Each of the four rollers that guide a winch's rope turns on two plain bushes, so we need 80,000 a year. The roller is a piece of steel tube, 41.3 mm outside and 31.75 inside, sawn off and plated but not bored, so its inside scatters a little. The bush must stay tight in it and turn on a fixed steel pin of 14.29. There are 3 mm between the tube's end and the side plate, and the bush has to keep the two apart. One bush may carry 8 kN for about a minute while the roller creeps at under 20 rpm. Mud, water and salt get in, and nobody will grease it.

At this number, with wet dirt and no grease, I mould the bush in glass-filled nylon, PA6-GF30. A sleeve 20 long with a 2.5 flange gives 8 kN / (14.29 x 22.5) = 25 MPa on the pin, fair for slow, short pulls. The flange is 37 across, sits on the tube's end and leaves 0.5 to the side plate.

The tube's raw bore rules out a plain press fit. At the flange the sleeve is therefore 0.15 smaller than the bore, and ten narrow ribs stand 0.4 over it in diameter. Only these are crushed, and they take up the scatter. Draft brings them down to 0.05 over the bore at their inner ends, 16 from the flange, so they grip mostly near the flange.

Solid, the wall would be over 8 mm and would sink in moulding. Ten pockets from the inner end leave walls and spokes of about 2.2, with a spoke under each crush rib. Draft opens the pin's bore from 14.54 at the inner end to 15.03 at the flange, so the load starts at the inner end; that needs a test.

CAD program (FreeCAD, mm):

```python
"""Roller bush."""

import math

import FreeCAD as App
import Part
from FreeCAD import Vector

BUSH_DRAFT = 0.022
ROLLER_BORE = 31.75
ROLLER_PIN_D = 14.287
PIN_HOLE = 14.7
ROLLER_BUSH_L, ROLLER_FLANGE_D, ROLLER_FLANGE_T, ROLLER_WALL, ROLLER_RIBS, ROLLER_BUSH_PLAY = 20, 37, 2.5, 2.2, 10, 0.25
CRUSH_D, CRUSH_L, CRUSH_ROOM, CRUSH_PRESS = 2, 16, 0.15, 0.4  # the ribs alone are pressed, and take up the scatter of the tube's raw bore

ORIGIN = Vector(0, 0, 0)
Z_AXIS = Vector(0, 0, 1)


def cone(d0, d1, z0, z1):
    return Part.makeCone(d0 / 2, d1 / 2, z1 - z0, Vector(0, 0, z0))


def polar(center, radius, angle):
    a = math.radians(angle)
    return center + Vector(radius * math.cos(a), radius * math.sin(a), 0)


def arc(center, radius, start, end):
    points = [polar(center, radius, a) for a in (start, (start + end) / 2, end)]
    return Part.Arc(*points).toShape()


def cell_wire(z, inset):
    """Rounded outline of the cell about the X axis, drawn in by inset."""
    fillet = 1
    r_out = ROLLER_BORE / 2 - ROLLER_WALL
    r_in = PIN_HOLE / 2 + ROLLER_WALL
    half = 180 / ROLLER_RIBS
    side = half + 90  # direction square to the rib's flank

    # the corner centres stay put while the outline is drawn in
    reach = ROLLER_WALL / 2 + fillet
    a_out = half - math.degrees(math.asin(reach / (r_out - fillet)))
    a_in = half - math.degrees(math.asin(reach / (r_in + fillet)))
    axis = Vector(0, 0, z)
    out_left = polar(axis, r_out - fillet, a_out)
    out_right = polar(axis, r_out - fillet, -a_out)
    in_left = polar(axis, r_in + fillet, a_in)
    in_right = polar(axis, r_in + fillet, -a_in)
    r = fillet - inset

    return Part.Wire([
        arc(axis, r_out - inset, -a_out, a_out),
        arc(out_left, r, a_out, side),
        Part.LineSegment(polar(out_left, r, side), polar(in_left, r, side)).toShape(),
        arc(in_left, r, side, 180 + a_in),
        arc(axis, r_in + inset, a_in, -a_in),
        arc(in_right, r, 180 - a_in, 360 - side),
        Part.LineSegment(polar(in_right, r, -side), polar(out_right, r, -side)).toShape(),
        arc(out_right, r, -side, -a_out),
    ])


def roller_bush_pockets():
    inset = ROLLER_BUSH_L * math.tan(math.radians(0.7))
    pocket = Part.makeLoft([cell_wire(0, inset), cell_wire(ROLLER_BUSH_L, 0)], True, True)
    return [pocket.rotated(ORIGIN, Z_AXIS, (i + 0.5) * 360 / ROLLER_RIBS) for i in range(ROLLER_RIBS)]


crush_rib = cone(CRUSH_D, CRUSH_D - BUSH_DRAFT * CRUSH_L, 0, CRUSH_L)
crush_rib.translate(Vector((ROLLER_BORE + CRUSH_PRESS - CRUSH_D) / 2, 0, 0))
crush_ribs = [crush_rib.rotated(ORIGIN, Z_AXIS, i * 360 / ROLLER_RIBS) for i in range(ROLLER_RIBS)]

flange = Part.makeCylinder(ROLLER_FLANGE_D / 2, ROLLER_FLANGE_T, Vector(0, 0, -ROLLER_FLANGE_T))
body = cone(ROLLER_BORE - CRUSH_ROOM, ROLLER_BORE - CRUSH_ROOM - BUSH_DRAFT * ROLLER_BUSH_L, 0, ROLLER_BUSH_L)
top_edges = [e for e in body.Edges if e.BoundBox.ZMin > ROLLER_BUSH_L - 0.01]
body = body.makeChamfer(0.6, top_edges)

bush = flange.multiFuse([body] + crush_ribs)
bush = bush.cut(cone(ROLLER_PIN_D + ROLLER_BUSH_PLAY + BUSH_DRAFT * (ROLLER_BUSH_L + ROLLER_FLANGE_T), ROLLER_PIN_D + ROLLER_BUSH_PLAY, -ROLLER_FLANGE_T, ROLLER_BUSH_L))
bush = bush.cut(roller_bush_pockets())

result = bush
Part.show(result)
```
